A slotted optical switch tells a carriage that it has reached home; this piece is what interrupts the light. The carriage has two M3 threads, 10 mm apart along the travel. From their midpoint on the mounting face, the switch's slot is centred 7.5 mm to the side. It is 5 mm wide; its mouth lies 14.6 mm and its floor 24.5 mm from the face. At the end of travel the switch's centre is 7 mm ahead of the midpoint, and the light must be blocked by then. The carriage passes at 500 mm/s and there is no load beyond vibration. Each machine has two such axes, so 600 are made a year.

An L of 1.2 mm stainless sheet is enough: one leg screws to the carriage and the other hangs in the slot. Laser cutting and one bend make it without any special tool, and stainless needs no coating that could chip off into the switch.

The blade reaches 22 mm from the mounting face. That puts it 7.4 mm into the slot and leaves 2.5 mm to the floor. Across the slot it has 1.9 mm of air on each side, which covers the bend's tolerance and the play of the holes.

It is 18 mm wide along the travel. Its leading edge is then 9 mm ahead of the midpoint, 2 mm past the switch's centre at the end of travel, so the light is surely cut. The two holes are 3.4 mm for M3, and the screw heads stay clear of the bend.

CAD program (CadQuery, mm):

```python
"""Home flag. The mounting face is at z = 30, and the blade hangs down from it. The midpoint of the carriage's threads is at x = -35, y = 13.5; home lies towards -x."""

import cadquery as cq

CLEAR = {3: 3.4, 4: 4.5, 5: 5.5, 6: 6.6, 8: 9}
GAUGE_18 = 1.21
CARRIAGE_GAP = 30
FLAG_X, FLAG_Y, FLAG_HOLES = -35, 21, [(-40, 13.5), (-30, 13.5)]


def folded(t):
    """The section of a sheet bent at right angles along its middle line, with an inside radius of one thickness."""
    top, back, front = CARRIAGE_GAP, FLAG_Y + t / 2, FLAG_Y - t / 2
    return (
        cq.Workplane("YZ", origin=(FLAG_X, 0, 0))
        .moveTo(9, top)
        .lineTo(back - 2 * t, top)
        .tangentArcPoint((back, top - 2 * t), relative=False)
        .lineTo(back, 8)
        .lineTo(front, 8)
        .lineTo(front, top - 2 * t)
        .tangentArcPoint((front - t, top - t), relative=False)
        .lineTo(9, top - t)
        .close()
    )


part = (
    folded(GAUGE_18)
    .extrude(9, both=True)
    .faces(">Z")
    .workplane(origin=(0, 0, CARRIAGE_GAP))
    .pushPoints(FLAG_HOLES)
    .hole(CLEAR[3], GAUGE_18)
)

result = part
```
